A burette's glass cylinder needs guarding, and its drive head has to stand above it. One part does both. Heights are from the top face of the valve block below.

- Block: recess 36.2 mm across, 3.2 deep, with 4 mm notches at radius 19, at 0, 90 and 180°. A ring nut, opening 36.6, clamps down at height 4.
- Glass: 30 mm outside, top at 95.3. A silicone cushion 6 mm thick lies on it, to be squeezed by 1.3; a 40° gap in it lets air from above the piston out over the glass's rim.
- Piston: hub 16 mm across, must stop at height 100. Its 8 mm rack passes on upward.
- Drive frame: seat at 110, spigot 15.75 x 3, three 3.2 mm screw holes at radius 11, at 60, 180 and 300°.
- If the drive is forced, the piston hits its stop with 450 N; at the other end of travel the frame pulls upward as hard.
- Vapour must escape below the head.
- Acid fumes; 2,000 yearly.

Polypropylene stands the fumes and moulds well as a long tube. The core needs draft, so the bore widens from 30.4 mm under the roof to about 32 mm at the foot. The outside tapers the same way, and the wall stays close to 2 mm throughout.

A 3 mm roof at height 100 does two jobs: it squeezes the cushion by 95.3 + 6 - 100 = 1.3 mm, and it stops the piston. Flat plate alone would be weak for 450 N. A ring round the frame's spigot, three screw bosses and three ribs stand 7 mm high on it and tie it to the wall. The stop and the screws still have to be proved by test.

The foot has a 35.9 mm spigot and three keys. With the fourth side left bare, the sleeve fits the block only one way. The three screws, 120° apart, would still take the drive frame three ways round, so it must be fitted with the head's front opposite the breather hole. The ring nut holds a flange 43 mm across and 4 mm thick. A 3 mm breather hole sits 11 mm up; it lies across the pull, so it is drilled after moulding.

CAD program (build123d, mm):

```python
"""Sleeve."""

from math import cos, radians, sin, tan
from build123d import *

DRAFT = 1
FINE_DRAFT = 0.5  # on long cores and bosses
BLOCK_TOP = 47
FLOOR = 31  # the cylinder stands on it; this and BLOCK_TOP are heights above the spout's axis, the sleeve's own z starts at the block's top
REGISTER_R, REGISTER_H, NOTCH_D, NOTCH_R, NOTCH_ANGLES = 18.1, 3.2, 4, 19, (0, 90, 180)  # centre and key the sleeve
STROKE = 96
PISTON_H = 20
SLEEVE_R, SLEEVE_BORE_R, SLEEVE_FLANGE_R, SLEEVE_FLANGE_T, SLEEVE_H = 18, 15.2, 21.5, 4, 110
ROOF, ROOF_T = FLOOR + STROKE + PISTON_H - BLOCK_TOP, 3  # the piston's upper stop
SLEEVE_SCREWS = [(11 * cos(radians(a)), 11 * sin(radians(a))) for a in (60, 180, 300)]
PILOT_R = 7.9
BREATHER_D, BREATHER_Z = 3, 11  # lets vapour and leaks out below the head
BOSS_D = 6
PILOT_D = 2.4
RACK_D = 8


def section(points):
    """A half section through z from (r, z) points; a third number rounds that corner."""
    with BuildSketch() as sketch:
        Polygon(*[p[:2] for p in points], align=None)
        for r, z, radius in [p for p in points if len(p) == 3]:
            fillet(sketch.vertices().sort_by_distance((r, z, 0))[0], radius)
    return Plane.XZ * sketch.face()


def drilled(d, depth, point=True):
    """The half section of a hole that goes down from z = 0."""
    return section([(0, 0), (d / 2, 0), (d / 2, -depth), (0, -depth - point * 0.3 * d)])


def hole(at, way, d, depth, point=True):
    return Plane(at, z_dir=-Vector(way)) * Solid.revolve(drilled(d, depth, point), 360, Axis.Z)


def cored(at, way, d, depth):
    """A moulded hole that narrows from its mouth at the given place."""
    return Solid.make_cone(d / 2, d / 2 - depth * tan(radians(FINE_DRAFT)), depth, Plane(at, z_dir=way))


def lug(width):
    """One key of the sleeve, or its notch in the block."""
    with BuildSketch() as key:
        SlotCenterPoint((NOTCH_R - 0.25, 0), (NOTCH_R, 0), width)
    return key.face()


breather = True

lean, spigot, deck = tan(radians(FINE_DRAFT)), REGISTER_H - 0.2, ROOF + ROOF_T
with BuildPart() as sleeve:
    revolve(section([(SLEEVE_BORE_R + (ROOF + spigot) * lean, -spigot), (REGISTER_R - 0.15, -spigot), (REGISTER_R - 0.1, 0), (SLEEVE_FLANGE_R, 0), (SLEEVE_FLANGE_R - 0.1, SLEEVE_FLANGE_T),
                     (SLEEVE_R, SLEEVE_FLANGE_T, 0.3), (SLEEVE_R - SLEEVE_H * lean, SLEEVE_H), (SLEEVE_BORE_R, SLEEVE_H), (SLEEVE_BORE_R - 0.2, deck),
                     (PILOT_R + 1.6, deck), (PILOT_R + 1.5, SLEEVE_H), (PILOT_R + 0.1, SLEEVE_H), (PILOT_R, deck), (RACK_D / 2 + 1, deck), (RACK_D / 2 + 1.1, ROOF), (SLEEVE_BORE_R, ROOF)]), Axis.Z)
    with BuildSketch():
        for angle in NOTCH_ANGLES:
            add(lug(NOTCH_D - 0.2), rotation=angle)
    extrude(amount=-spigot, taper=DRAFT)
    with BuildSketch(Plane.XY.offset(SLEEVE_H)):
        with Locations(*SLEEVE_SCREWS):
            Circle(BOSS_D / 2 - 0.15)
        with PolarLocations(14.5, 3, 60):
            Rectangle(3, 1.6)
    extrude(amount=deck - SLEEVE_H, taper=-FINE_DRAFT)
    add([cored((x, y, SLEEVE_H), (0, 0, -1), PILOT_D, SLEEVE_H - deck + 0.5) for x, y in SLEEVE_SCREWS], mode=Mode.SUBTRACT)
    if breather:
        add(hole((0, SLEEVE_R, BREATHER_Z), (0, -1, 0), BREATHER_D, 4), mode=Mode.SUBTRACT)

result = sleeve.part
```
